Two collars limit the travel of a robot's vertical shaft, so 6,000 a year. The shaft is 25 mm, hardened, with ball tracks. The upper collar goes at its top end, where a DIN 471 circlip sits in a groove whose lower edge is 3.2 mm below the end; the circlip's eyes reach 33 mm across. If a 10 kg load falls, the collar lands on a urethane ring (44 outside, 27 inside) and must pass 11 kN up to the circlip. It also dips into a plastic neck 43.4 mm wide. At 7 mm below the shaft's end the surface is free of tracks at 0° and 180°. The lower collar sits where 0° and 180° are free of tracks too, meets a flat nut face 44 mm across, and only has to stay where it is set. One design for both, please.

Set screws on a hardened shaft would slip under 11 kN, so the upper collar has to push on the circlip itself. I give it a recess 34.5 mm wide and 3.2 deep in one end. The circlip lies inside, eyes included, and the collar ends level with the shaft. The floor presses on the circlip's ring with about 11,000 / 211 mm² = 52 MPa.

At 40 mm outside it clears the neck by 1.7 mm all round and still covers most of the urethane ring. It is 14 mm high, which puts two M5 set screws at mid-height, 7 mm from the shaft's end, on the track-free lines at 0° and 180°. They only keep it in place. Turned over, the same piece is the lower collar, with its flat end toward the nut. It is turned from free-cutting bar and nickel plated.

The model, in FreeCAD:

```python
"""Stop collar, drawn the way up of the upper one: its flat end lies on z = 0, and the shaft's top end is at z = 14."""

import math

import FreeCAD as App
import Part
from FreeCAD import Vector

LEAD_IN = 0.5
QUILL_D = 25
COLLAR_D = 40
COLLAR_H = 14
COLLAR_SCREWS = (0, 180)
COLLAR_RECESS_D, COLLAR_RECESS_H = 34.5, 3.2  # the upper collar bears on a circlip that lies in it


def half_section(*corners):
    """The face for a revolve about z, from corners given as diameter and height."""
    points = [Vector(d / 2, 0, z) for d, z in corners]
    return Part.Face(Part.makePolygon(points + points[:1]))


def cross_holes(d, z, angles):
    return [Part.makeCylinder(d / 2, COLLAR_D, Vector(0, 0, z),
                              Vector(math.cos(math.radians(angle)), math.sin(math.radians(angle)), 0))
            for angle in angles]


bore, lead, floor = QUILL_D, 2 * LEAD_IN, COLLAR_H - COLLAR_RECESS_H
section = half_section((bore + lead, 0), (COLLAR_D - lead, 0), (COLLAR_D, LEAD_IN), (COLLAR_D, COLLAR_H - LEAD_IN), (COLLAR_D - lead, COLLAR_H),
                       (COLLAR_RECESS_D, COLLAR_H), (COLLAR_RECESS_D, floor), (bore, floor), (bore, LEAD_IN))
collar = section.revolve(Vector(0, 0, 0), Vector(0, 0, 1), 360)
collar = collar.cut(cross_holes(5, COLLAR_H / 2, COLLAR_SCREWS))

result = collar
Part.show(result)
```
